While someone works under a raised scissor lift, a prop on each of two rails must stop the sliding arm foot from running back.

Datum: the front face of the rail's rear stop, on the track's top, at the rail's middle.

- Stop: 86 wide, 20 high. Rail: 28 wide, 23 high.
- Foot boss: 75 across, 80 long, its pin 93 high, between fork ears 94 apart.
- Fork base: 42 to 54 high, reaching 50 behind the pin, with 6 mm welds on top. The carriage below is 60 wide.
- The pin reaches 671 from the stop at full height. Hold it at 450 or more, and leave room to drop the prop in.
- Thrust: 33 kN a prop. It must not tilt the carriage, and the prop must not jump out.
- One person places it by hand.
- Stowed on two M6 bolts 320 apart.
- Two guide plates, 6 thick and made apart, are welded inside the prop, 40 from each end of its body. They straddle the rail with 0.5 play a side and keep the prop centred.
- 24 a year.

The thrust has to meet the boss at pin height, yet the stop is only 20 high and a rail lies between. An upturned channel does this: its flanges straddle the rail and its web pushes on the boss.

I bend it from 4 mm S355, 86 wide to match the stop and pass between the ears. At 94 high, the web's middle is within 1 mm of the pin. The body is 520 long and holds the pin 557 from the stop. With its tongues the prop is 560 long, and at full height it drops in with 61 to spare.

Thrust high and stop low try to lift the front end, by 33 x 82 / 560 = 4.8 kN. Two tongues, 40 long and 41 high, reach under the fork base and hold it down, at about 120 MPa. A 16 x 22 mouth in each flange clears the base and its welds. The flanges bear on the stop at 33,000 / 160 = 206 MPa. The guides must keep both on it: with one off, the other would bear 412 MPa, past the steel's 355. Two 6.6 mm holes in the web serve for stowing.

The part in build123d (millimetres):

```python
"""Maintenance prop."""

import math
from build123d import *

RAIL_SEAT = (36, 3)  # width and depth of the groove in the track in which the rail lies
EAR_H = 39
SLIDER_BASE = (100, 154, 12)
CARRIAGE = (97.4, 60, 45)
PROP_L = 520
PROP_W = 86
PROP_T = 4
PROP_TONGUE = 40
PROP_PITCH = 320
PROP_MOUTH = (16, 22)
PROP_LIFT = 1
PROP_TONGUE_H = CARRIAGE[2] - RAIL_SEAT[1] - PROP_LIFT
PROP_H = PROP_TONGUE_H + SLIDER_BASE[2] + EAR_H + PROP_T / 2  # the web is level with the foot pin
Z = Vector(0, 0, 1)
DOWN = (Align.CENTER, Align.CENTER, Align.MAX)
CLEAR = {3: 3.4, 4: 4.5, 5: 5.5, 6: 6.6, 8: 9, 10: 11, 12: 13.5}
SIDES = (-1, 1)
EDGE_BREAK = 0.4


def outline(*corners):
    """A face through corners (x, y), or (x, y, radius) where one is rounded."""
    points, spans = [Vector(*c[:2]) for c in corners], []
    for k, corner in enumerate(corners):
        p = points[k]
        if len(corner) < 3:
            spans.append((p, None, p))
            continue
        a, b = (points[k - 1] - p).normalized(), (points[(k + 1) % len(points)] - p).normalized()
        half = math.acos(a.dot(b)) / 2
        leg, sag = corner[2] / math.tan(half), corner[2] / math.sin(half) - corner[2]
        spans.append((p + a * leg, p + (a + b).normalized() * sag, p + b * leg))
    edges = []
    for span, following in zip(spans, spans[1:] + spans[:1]):
        edges += [Edge.make_three_point_arc(*span)] if span[1] is not None else []
        edges += [Edge.make_line(span[2], following[0])] if (span[2] - following[0]).length > 1e-6 else []
    return Face(Wire(edges))


def folded(path, t, r):
    """The section of a sheet that lies to the left of path, bent with the inside radius r, or with a corner's own (x, y, radius)."""
    points = [Vector(*p[:2]) for p in path]
    lefts = [Z.cross(b - a).normalized() for a, b in zip(points, points[1:])]
    near, far = [path[0]], [tuple(points[0] + lefts[0] * t)[:2]]
    for corner, p, a, b in zip(path[1:], points[1:], lefts, lefts[1:]):
        inward, q, inside = a.cross(b).Z > 0, p + (a + b) * (t / (1 + a.dot(b))), (*corner, r)[2]
        near.append((p.X, p.Y, inside + t if inward else inside))
        far.append((q.X, q.Y, inside if inward else inside + t))
    return outline(*near, path[-1], tuple(points[-1] + lefts[-1] * t)[:2], *far[::-1])


def end_faces(part, way):
    """The flat faces that lie furthest toward way."""
    axis = Axis((0, 0, 0), way)
    return part.faces().filter_by(axis).group_by(axis)[-1]


def dressed(blank, *ways):
    """A folded piece with a chamfer round each free end that looks one of these ways."""
    with BuildPart() as piece:
        add(blank)
        chamfer([edge for way in ways for face in end_faces(piece, way) for edge in face.outer_wire().edges()], EDGE_BREAK)
    return piece.part


def bored(d, depth, *places):
    with Locations(*places):
        Cylinder(d / 2, depth, align=DOWN, mode=Mode.SUBTRACT)


def prop_blank():
    """Drawn web down about the middle of its body: z = 0 is the web's outer face, and x = -PROP_L / 2 is the end at the stop.
    Turned over, it straddles a rail between the rear stop and the raised arm's foot boss, with its tongues under the fork base."""
    height, half = PROP_H, PROP_W / 2
    with BuildPart() as prop:
        with BuildSketch(Plane.YZ.offset(-PROP_L / 2)):
            add(folded([(-half, height), (-half, 0), (half, 0), (half, height)], PROP_T, PROP_T))
        extrude(amount=PROP_L + PROP_TONGUE)
        with Locations((PROP_L / 2, 0, height - PROP_TONGUE_H)):
            Box(PROP_TONGUE, PROP_W, height, align=(Align.MIN, Align.CENTER, Align.MAX), mode=Mode.SUBTRACT)
            Box(PROP_MOUTH[0], PROP_W, PROP_MOUTH[1], align=(Align.MAX, Align.CENTER, Align.MAX), mode=Mode.SUBTRACT)
        bored(CLEAR[6], PROP_T, *[(s * PROP_PITCH / 2, 0, PROP_T) for s in SIDES])
    return prop.part


result = dressed(prop_blank(), Z)
```
